Each end of the table's travel is watched by a proximity switch, and the trip point has to be set at assembly by at least 3 mm either way. Please design the carrier between switch and bar. We need two a year, one for each end.

Take the switch's nominal middle on the bar's top face as the datum. The bar is 28 mm wide, with its centre line 1.5 mm in front of the datum. It has two M4 threads in line with the datum, 23 and 33 mm outboard. The switch is 28 x 16 x 10 mm and senses at half its height. It is held by two M3 screws 11 mm either side of its middle, which stand out 3.3 mm below it. The vane that it must see passes between 5 and 15 mm above the bar.

The only load is a tug on the switch's lead. The place is dry and indoors.

A flat plate does the whole job: threads for the switch at one end, a slot for the adjustment at the other. It is laser cut from mild steel, tapped and blackened.

The thickness of 4 mm settles two things. The M3 screws reach 3.3 mm into it and stay clear of the bar, so the plate can slide with the switch fitted. And the switch's middle comes to 4 + 5 = 9 mm above the bar, inside the vane's band.

The slot is 22 mm long and 4.5 mm wide, and both M4 screws stand in it. Each has 4 mm to the slot's end, so the switch moves 4 mm either way. Two screws in one slot also keep the plate from turning. The outline of 62 x 20 mm leaves 4 mm of metal past the slot and stays within the bar's width.

The part in CadQuery (millimetres):

```python
"""Switch plate. The origin is at half its thickness, 2 mm above the datum on the bar; x points outboard."""

import cadquery as cq


def pair(half, middle=0):
    return middle - half, middle + half


CLEARANCE = {2: 2.4, 3: 3.4, 4: 4.5, 5: 5.5, 6: 6.6, 8: 9}
SWITCH_HOLE = 11
SWITCH_PLATE_L, SWITCH_PLATE_W, SWITCH_PLATE_T, SWITCH_PLATE_X, SWITCH_SLOT_X, SWITCH_SLOT_L = 62, 20, 4, 12, 28, 22

plate = (
    cq.Workplane("XY")
    .box(SWITCH_PLATE_L, SWITCH_PLATE_W, SWITCH_PLATE_T)
    .edges("|Z")
    .fillet(2)
    .translate((SWITCH_PLATE_X, 0, 0))
)
slot = (
    cq.Workplane("XY")
    .center(SWITCH_SLOT_X, 0)
    .slot2D(SWITCH_SLOT_L, CLEARANCE[4])
    .extrude(SWITCH_PLATE_T, both=True)
)
screw_holes = (
    cq.Workplane("XY")
    .pushPoints([(x, 0) for x in pair(SWITCH_HOLE)])
    .circle(3 / 2)  # M3
    .extrude(SWITCH_PLATE_T, both=True)
)

result = plate.cut(slot).cut(screw_holes)
```
